Please design the nut that holds a press column to the lower plate. The column's end is threaded M60 x 3. The nut sits under the plate in a round pocket, 104 mm wide and 35 mm deep. Measured down from the pocket's roof, a hardened washer, 100 mm across and 5 mm thick, comes first, and fork tines may pass 47 mm below the roof.

Each stroke pulls 153 kN on the column, two million times a year. The joint must stay closed through every stroke and must not work loose, so it needs a preload of about 180 kN. The fitter has hand tools and a torque wrench, and can reach the nut only from below, before the press goes into its base. We need 240 a year.

Turning an M60 nut up to 180 kN would take about 0.2 x 180 kN x 0.06 m = 2160 N m, and the pocket leaves 2 mm around the nut for a spanner. So the nut is only run up by hand, to about 1 mm from the washer, and six M12 screws through it do the tightening. Each pushes with about 30 kN, which makes the 180 kN and locks the thread as well.

The nut is turned from C45 bar, 100 mm across and 40 mm high. Washer, gap and nut come to 46 mm, inside the 47 allowed. The screws lie on an 80 mm circle, midway between column thread and rim, with 4 mm of steel on either side. Their threads run right through, so all are reached from below. Both ends have 1.5 mm chamfers to start the big thread easily.

CAD program (OpenSCAD, mm):

```openscad
// Bottom nut. Lies sunk in the base plate.

$fn = 192;
eps = 0.01;

function circle_of(d, count, start = 0) =
    [for (k = [0 : count - 1]) d / 2 * [cos(start + k * 360 / count), sin(start + k * 360 / count)]];

LEAD_IN = 1.5;
END_THREAD = [60, 3];
BOTTOM_NUT_D = 100;
BOTTOM_NUT_H = 40;
JACK_SCREWS = circle_of(80, 6);
JACK_THREAD_D = 12;

// Through holes along z.
module bore(d, starts, depth) {
    for (start = starts)
        translate([start[0], start[1], -eps])
            cylinder(d = d, h = depth + 2 * eps);
}

// Ring with a lead-in on all four edges.
module round_nut(thread, outer, height) {
    inner_r = thread[0] / 2;
    outer_r = outer / 2;
    rotate_extrude()
        polygon([
            [inner_r + LEAD_IN, 0],
            [outer_r - LEAD_IN, 0],
            [outer_r, LEAD_IN],
            [outer_r, height - LEAD_IN],
            [outer_r - LEAD_IN, height],
            [inner_r + LEAD_IN, height],
            [inner_r, height - LEAD_IN],
            [inner_r, LEAD_IN]
        ]);
}

difference() {
    round_nut(END_THREAD, BOTTOM_NUT_D, BOTTOM_NUT_H);
    bore(JACK_THREAD_D, JACK_SCREWS, BOTTOM_NUT_H);
}
```
